- Holds the upper end of a fixed gear pin in a servo's aluminium cover, and takes the upward thrust of the gear that turns on the pin.
- Datum: the cover's ceiling, on the pin's axis; z up, into the cover.
- Pin: 1.99 mm across, its end at z = 2.5.
- Gear on the pin: 2 mm bore, 5.12 mm over the tips, up to 1,860 rpm. Its end face must meet the bush at z = -0.15.
- Next to it, 9 mm away, turns a wheel of 14.48 mm diameter. Its top face can rise to z = -0.15, and it must not rub.
- Within 3.2 mm of the pin's axis the cover is solid to z = 3.6; the bush's seat will be bored to suit.
- Load: about 125 N sideways at stall.
- Greased, up to 85 °C.
- 3,000 a year.

A steel gear face running on bare aluminium would wear it, so the bush is free-cutting brass, turned from bar and reamed. It is reamed again to 2 mm once it is in the cover, since the press closes the bore by about 0.005 mm, half of the pin's play. It is 2.8 mm long: 2.65 mm in the cover and 0.15 mm proud for the gear to run on. The outside is 4.02 mm for a 4 mm seat, a light press, with a 0.15 mm chamfer to lead it in. The 125 N gives about 27 MPa over the 2.3 mm or so of pin that bears.

The neighbouring wheel's tips come within 9 - 7.24 = 1.76 mm of the pin's axis, while the bush has a radius of 2.01 mm. At the top of its end play the wheel would rub on the rim. The lower end is therefore turned down to 3.2 mm for 0.3 mm, which leaves 0.16 mm beside the tips and still a ring for the gear's thrust. The step lies 0.15 mm inside the seat, so the wheel sees only the narrow nose.

The part in build123d (millimetres):

```python
"""Far bush. z = 0 is its upper end, 2.65 mm above the cover's ceiling, and +z points down to the gear."""

from build123d import *

LEAD_IN = 0.3
PRESS = 0.02
FAR_BORE = 2
BUSH_D = 4
COVER_BUSH_L = 2.8
FAR_NOSE_D, FAR_NOSE_L = 3.2, 0.3  # the bush's lower end is turned down, since the neighbouring wheel's teeth pass under its rim
ON_FLOOR = (Align.CENTER, Align.CENTER, Align.MIN)


def level(z):
    return Plane.XY.offset(z)


def turned(*points):
    """A solid of revolution about z, from (diameter, height) points."""
    with BuildPart() as solid:
        with BuildSketch(Plane.XZ):
            with BuildLine():
                Polyline(*[(d / 2, z) for d, z in points], close=True)
            make_face()
        revolve(axis=Axis.Z)
    return solid.part


def seat(d, depth, lead=LEAD_IN):
    """A flat-bottomed bore with a lead-in, sunk from z = 0."""
    return turned((0, 0), (d + 2 * lead, 0), (d, -lead), (d, -depth), (0, -depth))


def bush(bore, length):
    """The end at z = 0 goes into the seat; the other takes the pin and the gear's thrust."""
    with BuildPart() as part:
        Cylinder((BUSH_D + PRESS) / 2, length, align=ON_FLOOR)
        chamfer(part.edges().filter_by(GeomType.CIRCLE), LEAD_IN / 2)
        with Locations((0, 0, length)):
            add(seat(bore, length, LEAD_IN / 2), mode=Mode.SUBTRACT)
    return part.part


with BuildPart() as part:
    add(bush(FAR_BORE, COVER_BUSH_L))
    with BuildSketch(level(COVER_BUSH_L)):
        Circle(BUSH_D)
        Circle(FAR_NOSE_D / 2, mode=Mode.SUBTRACT)
    extrude(amount=-FAR_NOSE_L, mode=Mode.SUBTRACT)

result = part.part
```
